Please design the removable bottom of a robot's drive bay. It runs 60 mm above gravel paths, and the whole robot, 57 N, may come to rest on a stone under it.

Coordinates in mm from the middle of the drive axle, x rearward. Inner wall faces: y ±148 and x 70; a sloping front panel ends at x −90.1. The walls are 2 thick, with notches in their lower edges at x −63/−33 and 12/42 on the sides and y ±15 at the rear, cut 0.1 larger all round than these figures. Beams 7 wide line the side walls and, between y ±63 only, the rear wall, and two ledges 7 wide stand on the sloping panel at y ±52, level with the beams. Two cross ribs, x ±21/23, rest on the cover's upper face, with feet 2 long at y ±30/90 that reach its lower face. A 60 mm fan sits at (−56, 0), with M3 screws on a 50 square that also hold its guard, 60 square and 4 thick, against the cover's lower face. Two optical sensors look down at (56, ±127.5) through 14 mm lenses. One a year.

A stone's push has to reach the hull without a thick plate. The cross ribs rest on the upper face, so 2 mm plywood is backed along both of them except at the slots, where a stone meets the feet themselves. It is also backed at its side edges, along the middle 126 mm of its rear edge, and by the two ledges in front. Laser cutting gives all the openings at once.

The edge is free for 85 mm outside each ledge and for 78 mm beside each end of the rear beam. There 57 N on bare plywood, borne by a strip about 30 mm wide, gives up to 57 × 85 / 4 / (30 × 2² / 6) = 61 MPa, which leaves birch plywood no margin. So four spruce strips 4 wide and 7 high are glued to its upper face, flush with these free edges and ending 1 mm short of ledges and beams. They alone would carry the load at 57 × 85 / 4 / (4 × 7² / 6) = 37 MPa, and spruce bears about 65. Between the ledges the edge is free for 97 mm, with only 6 mm of plywood ahead of the fan's opening. A fifth strip is glued on there, also ending 1 mm short of the ledges, but 3 wide and 9 high, so that it clears the fan's frame by 1 mm. Alone it would carry the load at 57 × 97 / 4 / (3 × 9² / 6) = 34 MPa.

Tabs fill the notches in the side and rear walls. Four slots take the ribs' feet, which also stop the panel from shifting; the slots end in 3 mm holes. Five wood screws into the beams hold it, two on each side and one at the rear. They are countersunk from below, so that no head catches on the ground.

The fan blows through a 56 mm opening, which leaves a 2 mm rim under its 60 mm frame, with four 3.4 mm holes round it. The sensor windows are 18 mm wide, 2 mm more than the lens on every side. The front edge stops at x −90, about 0.1 mm short of the sloping panel.

The model, in CadQuery:

```python
"""Belly cover: x and y from the middle of the drive axle, z up from the cover's lower face."""

import cadquery as cq

PLY, BEAM, PLAY = 2, 7, 0.2  # aircraft plywood, spruce, play of a tab in its slot
BAY_REAR = 72
HALF = 150
INNER = HALF - PLY
BEAM_Y = INNER - BEAM / 2
SIDES = (-1, 1)
COVER_TABS, COVER_REAR_TAB, COVER_FRONT = [(-63, -33), (12, 42)], (-15, 15), -90
SPARE_D = 3
COVER_SCREWS_X = (-48, 27)
M2_HOLE = 2.4
M3_HOLE = 3.4
SINK_D = 4.2
RIB_X = 21
RIB_FEET = [(-90, -30), (30, 90)]
ODOMETER = (53, 127.5)
ODOMETER_LENS = 3
ODOMETER_WINDOW = 18
FAN_X = -56
FAN = 60
FAN_HOLES = 50
LEDGE_Y, REAR_BEAM = 52, 126  # middle of each front ledge, length of the rear beam
STRIP, MID_STRIP, STRIP_GAP = (4, 7), (3, 9), 1  # width and height of the spruce strips, and their gap to ledges and beams


def patch(u0, u1, v0, v1, height=PLY, z=0):
    """A rectangular piece from edge to edge, standing on z."""
    return cq.Workplane("XY", origin=(min(u0, u1), min(v0, v1), z)).box(
        abs(u1 - u0), abs(v1 - v0), height, centered=False
    )


def slot(u0, u1, v0, v1):
    """The slot or notch for a tab of that size."""
    return patch(min(u0, u1) - PLAY / 2, max(u0, u1) + PLAY / 2, min(v0, v1) - PLAY / 2, max(v0, v1) + PLAY / 2)


COVER_SCREWS = [(x, s * BEAM_Y) for s in SIDES for x in COVER_SCREWS_X] + [(BAY_REAR - PLY - BEAM / 2, 0)]

rear, end = BAY_REAR - PLY - PLAY / 2, INNER - BEAM - STRIP_GAP

cover = patch(COVER_FRONT, rear, -INNER + PLAY / 2, INNER - PLAY / 2)
for tab in COVER_TABS:
    cover = cover.union(patch(*tab, -HALF, HALF))
cover = cover.union(patch(0, BAY_REAR, *COVER_REAR_TAB))
for s in SIDES:
    for foot in RIB_FEET:
        cover = cover.cut(slot(s * RIB_X, s * (RIB_X + PLY), *foot))

cover = (
    cover.faces(">Z")
    .workplane(origin=(0, 0, 0))
    .pushPoints([(s * (RIB_X + PLY / 2), y) for s in SIDES for foot in RIB_FEET for y in foot])
    .hole(SPARE_D)
    .pushPoints([(ODOMETER[0] + ODOMETER_LENS, s * ODOMETER[1]) for s in SIDES])
    .hole(ODOMETER_WINDOW)
    .pushPoints([(FAN_X, 0)])
    .hole(FAN - 4)
    .pushPoints([(FAN_X + u * FAN_HOLES / 2, v * FAN_HOLES / 2) for u in SIDES for v in SIDES])
    .hole(M3_HOLE)
    .faces("<Z")
    .workplane(origin=(0, 0, 0))
    .pushPoints(COVER_SCREWS)
    .cskHole(M2_HOLE, SINK_D, 90)
)

# spruce strips, grain lengthwise, glued on along the free edges
for s in SIDES:
    cover = cover.union(
        patch(COVER_FRONT, COVER_FRONT + STRIP[0], s * (LEDGE_Y + BEAM / 2 + STRIP_GAP), s * end, STRIP[1], PLY)
    )
    cover = cover.union(patch(rear - STRIP[0], rear, s * (REAR_BEAM / 2 + STRIP_GAP), s * end, STRIP[1], PLY))

# the fifth, between the ledges, clears the fan's frame
mid_end = LEDGE_Y - BEAM / 2 - STRIP_GAP
cover = cover.union(patch(COVER_FRONT, COVER_FRONT + MID_STRIP[0], -mid_end, mid_end, MID_STRIP[1], PLY))

result = cover
```
